- Housing of the hand control that a welder carries round a turntable; 60 a year.
- Datum: the middle of its front face; heights upward, depths backward.
- Devices on the middle line, each with a 22 mm neck: emergency stop at 102 mm (62 mm ring), speed dial at 49 mm (40 mm), push buttons at 13, -19, -51 and -83 mm (29 mm). The deepest reaches 46 mm behind the face.
- A cable with an M16 gland enters the lower end, 27 mm deep.
- A back cover slides over the sides. It is 80.3 mm wide inside, 277 mm long, and its floor lies 56.6 mm deep. It carries a foam seal, 6 mm wide and 4 mm thick, to be squeezed by about a third.
- The cover's M4 screws enter the sides 117 mm above and below the middle, 44 mm deep.
- Held in a gloved hand, knocked about, among spatter and grinding dust. At most 24 V.

The welder carries this box in his hand, so weight counts. In 1.9 mm aluminium it takes 56,000 mm² x 1.9 mm x 2.7 g/cm³ = 0.29 kg; in steel it would be 0.84 kg. 5052 bends without cracking and stands knocks. A laser-cut blank suits 60 a year.

The box is a tray with four bent sides and welded corners, so only the back is open and needs a seal. It is 80 mm wide, to slide into the 80.3 mm cover, and 274 mm long, which leaves 4 mm beyond the stop button's ring.

The sides are 54 mm deep. That covers the 46 mm devices and ends 2.6 mm from the cover's floor, so the edge squeezes the 4 mm foam by 35%.

Six 22.3 mm holes take the devices. At 32 mm pitch, neighbouring buttons stand 3 mm apart.

The sides are too thin for a lasting M4 thread, so four 5.4 mm holes take clinch nuts. They are drilled in a jig, to match the cover.

The part in OpenSCAD (millimetres):

```openscad
// Pendant box, lying on its back: the origin is the middle of its front face, heights run along y and depths along -z.

$fn = 96;

SHEET = 1.9;
BEND_R = 1.9;
CORNER_GAP = 0.25;
GLAND_HOLE = 16.3;
DEVICE_HOLE = 22.3;  // IEC 60947-5-1
PENDANT_W = 80;
PENDANT_L = 274;
PENDANT_D = 54;
PENDANT_STOP_Y = 102;
SPEED_Y = 49;
BUTTON_Y = [13, -19, -51, -83];  // the buttons are forward, off, reverse and reset
PENDANT_SCREW_PITCH = 234;
PENDANT_SCREW_Z = -44;
CLINCH_HOLE = 5.4;
eps = 0.01;

// A rectangle below y = 0 with its two upper corners rounded.
module round_top(width, depth, radius) {
    hull() {
        for (side = [-1, 1])
            translate([side * (width / 2 - radius), -radius])
                circle(radius);
        translate([-width / 2, -depth])
            square([width, depth - radius]);
    }
}

// The section of a sheet that is bent down at both ends.
module folded(across, depth) {
    difference() {
        round_top(across, depth, BEND_R + SHEET);
        translate([0, -SHEET])
            round_top(across - 2 * SHEET, depth - SHEET + eps, BEND_R);
    }
}

// Four flanges bent down from the face z = 0, for corners that are welded.
module tray(width, length, depth) {
    edge = SHEET + BEND_R;
    end_width = width - 2 * (SHEET + CORNER_GAP);

    rotate([90, 0, 0])
        linear_extrude(length - 2 * edge, center = true)
            folded(width, depth);
    rotate([90, 0, 90])
        linear_extrude(width - 2 * edge, center = true)
            folded(length, depth);

    // the flanges run on to close the corners
    for (side = [-1, 1]) {
        translate([side * (width - SHEET) / 2, 0, -(depth + edge) / 2])
            cube([SHEET, length, depth - edge], center = true);
        translate([0, side * (length - SHEET) / 2, -(depth + edge) / 2])
            cube([end_width, SHEET, depth - edge], center = true);
    }
}

PENDANT_HOLES = [for (y = concat([PENDANT_STOP_Y, SPEED_Y], BUTTON_Y)) [0, y]];
PENDANT_SCREWS = [for (side = [-1, 1]) [side * PENDANT_SCREW_PITCH / 2, PENDANT_SCREW_Z]];

difference() {
    tray(PENDANT_W, PENDANT_L, PENDANT_D);

    for (p = PENDANT_HOLES)
        translate([p[0], p[1], -SHEET - eps])
            cylinder(d = DEVICE_HOLE, h = SHEET + 2 * eps);

    translate([0, -PENDANT_L / 2 + SHEET + eps, -PENDANT_D / 2])
        rotate([90, 0, 0])
            cylinder(d = GLAND_HOLE, h = SHEET + 2 * eps);

    // for M4 clinch nuts
    for (p = PENDANT_SCREWS)
        translate([0, p[0], p[1]])
            rotate([90, 0, 90])
                cylinder(d = CLINCH_HOLE, h = 2 * PENDANT_W, center = true);
}
```
